Design the clockwise propeller, as seen from above, for a four-rotor racing craft of about 70 g. It goes on a plain 1.0 mm steel shaft that ends 4.5 mm above the motor's 3.2 mm boss, and it must not rub on that boss. Shops change it by hand, without glue or screws. The motor gives 1.5 mN m at peak, and we want about 30 g of lift there, near 30,000 rpm. The next shafts are 78 mm away. A frame corner comes within 31.6 mm of the axis, its top face 3.1 mm above the boss. It flies indoors and hits things often. 10,000 a year are needed.

Frequent knocks and a push fit call for a tough plastic, so this is nylon, injection moulded in one piece.

At 60 mm diameter the tips pass 1.6 mm outside the frame corner, and the blades are set high enough on the hub to run just above its face as well. Two blades of 18 mm pitch should take the 1.5 mN m near 30,000 rpm; the lift is to be tested. The chord is widest, 8.5 mm, at 16 mm radius.

Each blade weighs about 0.18 g with its centre at 16 mm, so it pulls with 0.00018 x 0.016 x 3,142² = 28 N. Over about 4 mm² at the hub that is 7 MPa, low for nylon.

The bore is 1.05 mm with three ribs reaching in to 0.8 mm, which the shaft crushes for grip. It is blind and 3.6 mm deep: its floor stops on the shaft's end and leaves 0.9 mm above the boss. The gate's pip stands in a dimple on top.

CAD program (CadQuery, mm):

```python
"""Propeller CW. Heights run from the underside of the hub, 0.9 above the motor's boss.
Only MOTOR_Z (the motor's underside) and PROP_Z (the hub's) are heights in the whole craft, and SHAFT_TOP runs from the motor's underside."""

import cadquery as cq

MOTOR_Z = 9.5
SHAFT_TOP = 25.4
PROP_D, PROP_Z = 60, 31.3
HUB_D, HUB_H, HUB_NOSE_D = 4.4, 4.8, 3.6
HUB_BAND = (1.4, 4.4)
PROP_BORE, PROP_GRIP, PROP_RIB = 1.05, 0.8, 0.25  # the 1 mm shaft crushes three ribs in the bore
PROP_SEAT = MOTOR_Z + SHAFT_TOP - PROP_Z  # the bore is blind: its floor stops on the shaft's end, 0.9 clear of the motor
DIMPLE_D, DIMPLE_DEPTH, PIP_D = 1.8, 0.4, 0.8
LEAD_IN = 0.2  # at the bore's mouth
BLADE_EDGE, TIP_R = 0.4, 2.4
BLADE = [
    (1.0, 1.7, 3.8, 1.7, 1.9, 1.3, 0.0),
    (6.0, 3.1, 4.0, 3.1, 1.6, 1.1, 0.2),
    (11.0, 3.9, 3.7, 3.9, 1.7, 1.0, 0.3),
    (16.0, 4.3, 3.5, 4.1, 2.0, 0.9, 0.3),
    (21.0, 4.3, 3.3, 3.8, 2.2, 0.9, 0.2),
    (26.0, 4.0, 3.2, 3.3, 2.4, 0.85, 0.2),
    (31.0, 3.4, 3.2, 2.7, 2.6, 0.85, 0.1),
]


def blade_point(row, hand, u, lift=0):
    """A point (y, z) of a blade's mean line, from the trailing edge (u = -1) to the leading edge (u = 1), raised by lift."""
    _, ahead, high, behind, low, _, camber = row
    share = (u + 1) / 2
    return (hand * (share * (ahead + behind) - behind), low + share * (high - low) + camber * (1 - u * u) + lift)


def bow(start, middle, end):
    """The control points of the parabola through three points."""
    return [start, tuple(2 * m - (s + e) / 2 for s, m, e in zip(start, middle, end)), end]


def blade_section(row, hand):
    top, bottom = ([blade_point(row, hand, u, side * (BLADE_EDGE if u else row[5]) / 2) for u in (-1, 0, 1)] for side in (1, -1))
    return (
        cq.Workplane("YZ", origin=(row[0], 0, 0))
        .moveTo(*top[0])
        .bezier(bow(*top))
        .lineTo(*bottom[2])
        .bezier(bow(*bottom[::-1]))
        .close()
        .val()
    )


hand = -1

tip, (_, ahead, _, behind, *_) = PROP_D / 2, BLADE[-1]
outline = (
    cq.Workplane("XY")
    .polyline([(0, hand * 12), (tip, hand * (ahead - 0.3)), (tip, hand * (0.3 - behind)), (0, -hand * 11)])
    .close()
    .extrude(HUB_H)
    .edges("|Z and >X")
    .fillet(TIP_R)
)
blade = cq.Workplane(obj=cq.Solid.makeLoft([blade_section(row, hand) for row in BLADE])).intersect(outline)

hub, mouth, floor = HUB_D / 2, PROP_BORE / 2 + LEAD_IN, HUB_H - DIMPLE_DEPTH
dimple = [(DIMPLE_D / 2, HUB_H), (DIMPLE_D / 2 - 0.3, floor), (PIP_D / 2, floor), (PIP_D / 2, floor + DIMPLE_DEPTH / 2), (0, floor + DIMPLE_DEPTH / 2)]  # the gate's pip stands in it
bore = (
    cq.Workplane("XY")
    .circle(PROP_BORE / 2)
    .extrude(PROP_SEAT)
    .cut(
        cq.Workplane("XY")
        .polarArray((PROP_GRIP + PROP_BORE) / 2, 0, 360, 3)
        .rect(PROP_BORE, PROP_RIB)
        .extrude(PROP_SEAT)
    )
)
prop = (
    cq.Workplane("XZ")
    .polyline([(0, mouth), (mouth, 0), (HUB_NOSE_D / 2, 0), (hub, HUB_BAND[0]), (hub, HUB_BAND[1]), (hub - 0.3, HUB_H), *dimple])
    .close()
    .revolve(360, (0, 0, 0), (0, 1, 0))
    .union(blade)
    .union(blade.rotate((0, 0, 0), (0, 0, 1), 180))
    .cut(bore)
)

result = prop
```
